An operator pours powder by scoop or sack into a sifter through a funnel on its cover. Design that funnel; we make 120 a year.

Datum is the cover's flat top, in 1.5 mm sheet, 1,120 mm above the floor. It has a 120 mm hole at the centre, and is flat out to a radius of 70 mm, where it begins to slope away. The funnel's rim may stand up to 1,400 mm above the floor.

A loose lid lies on the rim. It is 277 mm across inside, with a 10 mm lip turned down and a 3 mm radius inside its corner. It should lift off with one hand and not jam.

The funnel shakes with the machine. It touches food and medicines, so powder must not lodge anywhere, and it is washed by hand.

For a round funnel at this volume I spin one piece of 1.5 mm stainless 316 over a mandrel. It has no seam in the wall to blend. On the powder's side the corners are rounded to 3 mm and wipe clean.

At the bottom a narrow foot turns in to a 120 mm hole, the same as the cover's. It lies on the cover's flat, and the two are welded, blended and polished. A 4 mm flat is left inside the neck; whether powder lodges there is to be tested.

The wall rises 108 mm and opens to about 244 mm. It stands 27 degrees off vertical, steep enough for powder to slide on a shaking machine, and holds about 3 litres. The rim stands near 1,230 mm.

At the top the sheet turns out flat, to 271 mm across. This stiffens the mouth and gives the lid a seat. It leaves the lid 3 mm of play all round.

The model, in CadQuery:

```python
"""Feed cone. z = 0 is the upper face of its foot, 1.5 mm above the cover's flat top."""

import math

import cadquery as cq

SHEET = 1.5
SPIN_CORNER, NECK_R = 3, 60
CONE_H = 108
LID_R = 138.5
CONE = [(NECK_R, 0), (NECK_R + 6, 0), (122, CONE_H), (LID_R - SPIN_CORNER, CONE_H)]

(x0, z0), (x1, z1), (x2, z2), (x3, z3) = CONE
t = SHEET

# Centres of the two spun corners
slope = math.atan2(z2 - z1, x2 - x1)
s, c = math.sin(slope), math.cos(slope)
setback = SPIN_CORNER * math.tan(slope / 2)
foot_x, foot_z = x1 - setback, z1 + SPIN_CORNER
rim_x, rim_z = x2 + setback, z2 - SPIN_CORNER

# Corner radii on the far side of the sheet
foot_r = SPIN_CORNER + t
rim_r = SPIN_CORNER - t

result = (
    cq.Workplane("XZ")
    .moveTo(x0, z0)
    .lineTo(foot_x, z0)
    .tangentArcPoint(
        (foot_x + SPIN_CORNER * s, foot_z - SPIN_CORNER * c), relative=False
    )
    .lineTo(rim_x - SPIN_CORNER * s, rim_z + SPIN_CORNER * c)
    .tangentArcPoint((rim_x, z3), relative=False)
    .lineTo(x3, z3)
    .lineTo(x3, z3 - t)
    .lineTo(rim_x, z3 - t)
    .tangentArcPoint((rim_x - rim_r * s, rim_z + rim_r * c), relative=False)
    .lineTo(foot_x + foot_r * s, foot_z - foot_r * c)
    .tangentArcPoint((foot_x, z0 - t), relative=False)
    .lineTo(x0, z0 - t)
    .close()
    .revolve(360, (0, 0, 0), (0, 1, 0))
)
```
